A plate is needed between a linear stage's table and the rotary unit that rides on it. It also carries the post of a home sensor.

- Datum: the table's middle and top face; x forward, y to the left.
- Table: four M4 threads at (±25, ±25); two 3 mm pins stand up 7.5 mm at (±22, -4.5), a round one at x = -22 and a diamond pin at x = 22.
- Rotary unit: flat foot, axis at x = 12.5. Four M3 screws come down on a 73 × 73 mm square about that axis. Two 3 mm pins are wanted at (12.5, ±30), standing 5 mm proud: a round one at y = -30 and a diamond pin at y = 30.
- Sensor post: upright plate against a face at y = 52.5, with two M3 screws at x = 6.5 and 16.5, 4.5 mm above the table.
- Room: the rotary foot sits 9 mm above the table, which sets the working height of the arm it carries; nothing beyond x = 52.5, where a fixed part stands at the end of travel.
- Load: about 1 kg, and 5 N pressing down 99 mm from the rotary axis.
- Clean, dry room; 50 a year.

Two bolt patterns 12.5 mm apart have to share one flat plate. It is milled from aluminium 6061-T6 and anodised.

Thickness is the 9 mm asked for. The M4 heads must vanish under the rotary foot, so they sink 4.5 mm and leave 4.5 mm to clamp. The same thickness takes the post's M3 threads in its edge, with 3 mm of metal above and below.

The table's pins enter reamed holes of 3.02 mm. The diamond pin of each pair has its lands square to the line between the two pins, so a small error in their pitch doesn't jam the joint. The rotary unit's pins are 12 mm long and pressed 7 mm deep, which leaves the 5 mm asked for.

The main outline is 89 × 79 mm and ends at x = 52, 0.5 mm short of the fixed part. Only an 18 mm wide tongue runs out to y = 52.5 for the post. Its roots have 6.5 mm radii, which a 12 mm cutter can run round. The load is small: 5 N × 99 mm is 0.5 N m.

The model, in CadQuery:

```python
"""Adapter plate."""

from math import radians, tan
import cadquery as cq

LEAD_IN = 0.3  # at the mouths of dowel holes and bearing bores
SLIP = 0.02  # oversize reamer for the loose end of a dowel
PRESS = 0.02  # undersize reamer for its fast end
DOWEL = 3
X_AT = -53
Y_AT = -48.5
TABLE_BOLTS, STAGE_DOWELS = 25, 22
THETA_AT = -36
ADAPTER_T = 9
ADAPTER_REAR = -37
DRUM_D = 79
ROTARY_BOLTS = 36.5
DRUM_R = DRUM_D / 2
POST_X = -37
POST_Y = 52.5
POST_W = 18
PITCH = {1.6: 0.35, 2: 0.4, 2.5: 0.45, 3: 0.5, 4: 0.7, 6: 1.0}
CLEARANCE = {1.6: 1.8, 2: 2.4, 2.5: 2.9, 3: 3.4, 4: 4.5, 6: 6.6}
COUNTERBORE = {1.6: 3.3, 2: 4.3, 2.5: 5, 3: 6, 4: 8, 6: 12}
DRILL_POINT = 140


def corners(x, dx=0):
    return [(i * x + dx, j * x) for i, j in ((-1, -1), (1, -1), (1, 1), (-1, 1))]


def blind_hole(plane, mouth_at, d, depth, core_d, core_depth, lead_in=0):
    """A tapped or reamed hole with its pilot drilling, sunk along -y of the plane."""
    tip = core_depth + core_d / 2 / tan(radians(DRILL_POINT / 2))
    side = [(d / 2 + lead_in, 0)]
    if lead_in:
        side.append((d / 2, -lead_in))
    side += [(d / 2, -depth), (core_d / 2, -depth), (core_d / 2, -core_depth)]
    return (
        cq.Workplane(plane, origin=mouth_at)
        .polyline([(0, 0), *side, (0, -tip)])
        .close()
        .revolve(360, (0, 0, 0), (0, 1, 0))
    )


STAGE_PINS = [(-STAGE_DOWELS, X_AT - Y_AT), (STAGE_DOWELS, X_AT - Y_AT)]
OFFSET = THETA_AT - Y_AT
ROTARY_PINS = [(OFFSET, -30), (OFFSET, 30)]
POST_BOLTS = [(-5, ADAPTER_T / 2), (5, ADAPTER_T / 2)]

left, right = POST_X - Y_AT - POST_W / 2, POST_X - Y_AT + POST_W / 2

piece = (
    cq.Workplane("XY", origin=(ADAPTER_REAR, -DRUM_R, 0))
    .box(OFFSET + DRUM_R - ADAPTER_REAR, DRUM_D, ADAPTER_T, centered=False)
    .edges("|Z")
    .chamfer(1)
)

# carries the sensor post
post = cq.Workplane("XY", origin=(left, 0, 0)).box(POST_W, POST_Y, ADAPTER_T, centered=False)
piece = (
    piece.union(post)
    .edges("|Z")
    .edges(cq.selectors.BoxSelector((left - 0.5, DRUM_R - 0.5, 0), (right + 0.5, DRUM_R + 0.5, ADAPTER_T)))
    .fillet(6.5)
)

# table bolts, stage dowels and rotary bolts go through
piece = (
    piece.faces(">Z")
    .workplane(origin=(0, 0, 0))
    .pushPoints(corners(TABLE_BOLTS))
    .cboreHole(CLEARANCE[4], COUNTERBORE[4], 4.5)
    .pushPoints(STAGE_PINS)
    .cskHole(DOWEL + SLIP, DOWEL + SLIP + 2 * LEAD_IN, 90)
    .pushPoints(corners(ROTARY_BOLTS, OFFSET))
    .hole(3)
)

# blind: the dowel is pressed to the end of the reamed length
for x, y in ROTARY_PINS:
    piece = piece.cut(blind_hole("XZ", (x, y, ADAPTER_T), DOWEL - PRESS, 7, 2.8, 7.6, LEAD_IN))

for x, z in POST_BOLTS:
    mouth_at = (POST_X - Y_AT + x, POST_Y, z)
    piece = piece.cut(blind_hole("XY", mouth_at, 3, 7, 3 - PITCH[3], 7 + 1.6 * PITCH[3]))

result = piece
```
